- Closes the underside of a machine cabinet against dust. It carries no load but its own weight.
- The frame above is 1,300 mm wide and 1,200 mm deep, of 40 mm tube. Datum: middle of the width, front face.
- M4 threads in the frame: x ±150 and ±450 at y 20, 420 and 1,180; x ±630 at y 200, 450, 750 and 1,000.
- A 160 x 160 mm foot plate fills each corner at the same level.
- An earth lead is bolted on with M4 at x −550, y 360.
- The edge must not show past the frame.
- Dry factory floor; 60 a year.

With no load to carry, 1 mm DC01 sheet is enough, held by twenty screws. It is laser-cut flat and needs no bends, because the frame keeps it straight.

The outline is 1,280 x 1,180 mm, which sets it 10 mm inside the frame all round and leaves 10 mm from the outer holes to the edge. Each corner is notched to 166 mm from the frame's outer faces, giving 6 mm of room round the foot plates. Left open, that room lets dust in: inside the 40 mm tubes it leaves an L-shaped slot at each corner, 6 mm wide and 126 mm along each outer leg. So once the sheet is screwed on, each slot is covered from inside the cabinet with 25 mm wide aluminium tape, which laps 9.5 mm onto both the sheet and the foot plate, as their upper faces are level. The ends of the tape turn 10 mm up the tubes, to close the gap under their rounded edges.

All holes are 4.5 mm. That takes up some of a welded frame's error. The twenty-first hole is for the earth lead, and the powder coat is masked there so that the terminal touches metal.

The part in FreeCAD (millimetres):

```python
"""Floor panel."""

import FreeCAD as App
import Part
from FreeCAD import Vector

CLEAR = {3: 3.4, 4: 4.5, 5: 5.5, 6: 6.6, 8: 9}
WIDTH = 1300
DEPTH = 1200
TUBE = 40
INNER_X = WIDTH / 2 - TUBE
CROSS_Y = 420
FLAT_X, FLAT_Y = (-450, -150, 150, 450), (-400, -150, 150, 400)  # screws along x and y, from the middle of a frame tube
PANEL_T = 1
CORNER_PLATE = 160
FLOOR_EARTH = (-550, 360)


def pair(v):
    return -v, v


def grid(xs, ys, z):
    """Every point from the given coordinates."""
    return [(x, y, z) for x in xs for y in ys]


def mirrored(half):
    """A closed outline, anticlockwise, from its right half."""
    return [*half, *[(-a, b) for a, b in reversed(half)]]


def holes(shape, points, d, depth):
    return shape.cut([Part.makeCylinder(d / 2, depth, Vector(x, y, z - depth)) for x, y, z in points])


def floor_screws(z):
    return grid(FLAT_X, (TUBE / 2, CROSS_Y, DEPTH - TUBE / 2), z) + grid(pair(INNER_X + TUBE / 2), [DEPTH / 2 + y for y in FLAT_Y], z)


x, notch = WIDTH / 2 - 10, CORNER_PLATE + 6  # the room round the foot plates is taped over from inside
half = [(WIDTH / 2 - notch, 10), (WIDTH / 2 - notch, notch), (x, notch), (x, DEPTH - notch), (WIDTH / 2 - notch, DEPTH - notch), (WIDTH / 2 - notch, DEPTH - 10)]
points = [Vector(a, b, -PANEL_T) for a, b in mirrored(half)]
floor = Part.Face(Part.makePolygon(points + points[:1])).extrude(Vector(0, 0, PANEL_T))
floor = floor.makeFillet(3, [e for e in floor.Edges if e.BoundBox.ZLength > PANEL_T / 2])
floor = holes(floor, [*floor_screws(0), (*FLOOR_EARTH, 0)], CLEAR[4], PANEL_T)

result = floor
Part.show(result)
```
